A thick cable harness swings past the elbow motor of a robot. The part wanted here keeps it off the lower front of that motor and gives it a fixing point. Measure from the motor's axis, and outward from the machined face on which the motor sits.

- Motor: 174 mm square, standing 269 mm out from the face. Shield its front from below the motor up to the axis, over at least the first 200 mm.
- Fixing: two M8 threads in the face, 113 mm ahead of the axis, one 40 mm below it and one 20 mm above.
- The machined face ends 129 mm ahead of the axis and 59 mm above it.
- A cable saddle with two 5.5 mm holes, 84 mm apart up and down, sits on the front at axis height, 160 mm out. No nuts can be held behind it.
- The harness may snatch at the saddle with 200 N.
- Nothing may chafe the cables.

One L-shaped plate does both jobs. The upright stands 92 mm ahead of the axis, 5 mm off the motor, and reaches 225 mm out. It runs from 135 mm below the axis to 53 above, 6 mm short of the machined face's upper edge. The foot ends at 124 mm and has two 9 mm holes for the M8 screws.

The sheet is 4 mm S355, laser-cut and bent once at a 4 mm inside radius. That thickness also lets the saddle's M5 screws go into threads in the plate, with five turns each, so no nuts are needed behind.

A 200 N snatch gives 200 × 160 = 32 N m at the bend. If only 100 mm of the width carried it, the stress would be 32,000 / (100 × 4² / 6) = 120 MPa.

Both outer corners are cut off, and there is a 24 mm hole near the lower edge. Tumbling breaks the edges before powder coating, for the cables' sake.

CAD program (CadQuery, mm):

```python
"""Motor guard."""

import cadquery as cq

CLEAR = {3: 3.4, 4: 4.5, 5: 5.5, 6: 6.6, 8: 9, 10: 11, 12: 13.5, 16: 17.5, 20: 24}
J3_MOTOR_Y = -20
GUARD_X, GUARD_THICK, GUARD_SCREWS, GUARD_SADDLE, SADDLE_FEET = 92, 4, [(113, -40), (113, 20)], (-180, 0), [(-42, 0), (42, 0)]
GUARD_TOP, GUARD_FOOT, GUARD_YS = 225, 124, (-135, 53)

t = GUARD_THICK
y0, y1 = GUARD_YS

# the section, bent at an inside radius of one thickness
sheet = (
    cq.Workplane("XZ", origin=(0, y1, 0))
    .moveTo(GUARD_X, GUARD_TOP)
    .lineTo(GUARD_X, 2 * t)
    .tangentArcPoint((GUARD_X + 2 * t, 0), relative=False)
    .lineTo(GUARD_FOOT, 0)
    .lineTo(GUARD_FOOT, t)
    .lineTo(GUARD_X + 2 * t, t)
    .tangentArcPoint((GUARD_X + t, 2 * t), relative=False)
    .lineTo(GUARD_X + t, GUARD_TOP)
    .close()
    .extrude(y1 - y0)
)

# screw holes in the foot
screws = cq.Workplane("XY", origin=(0, 0, -1)).pushPoints(GUARD_SCREWS).circle(CLEAR[8] / 2).extrude(t + 2)

# hole through the upright
opening = cq.Workplane("YZ", origin=(GUARD_X - 1, -95, 135)).circle(24 / 2).extrude(t + 2)

# cropped top corners
corners = (
    cq.Workplane("YZ", origin=(GUARD_X - 1, 0, 0))
    .polyline([(y0, GUARD_TOP), (y0, GUARD_TOP - 65), (y0 + 75, GUARD_TOP)])
    .close()
    .polyline([(y1, GUARD_TOP), (y1, GUARD_TOP - 28), (y1 - 22, GUARD_TOP)])
    .close()
    .extrude(t + 2)
)

# saddle threads
threads = (
    cq.Workplane("YZ", origin=(GUARD_X - 1, GUARD_SADDLE[1], J3_MOTOR_Y - GUARD_SADDLE[0]))
    .pushPoints(SADDLE_FEET)
    .circle(5 / 2)
    .extrude(t + 2)
)

result = sheet.cut(screws).cut(opening).cut(corners).cut(threads)
```
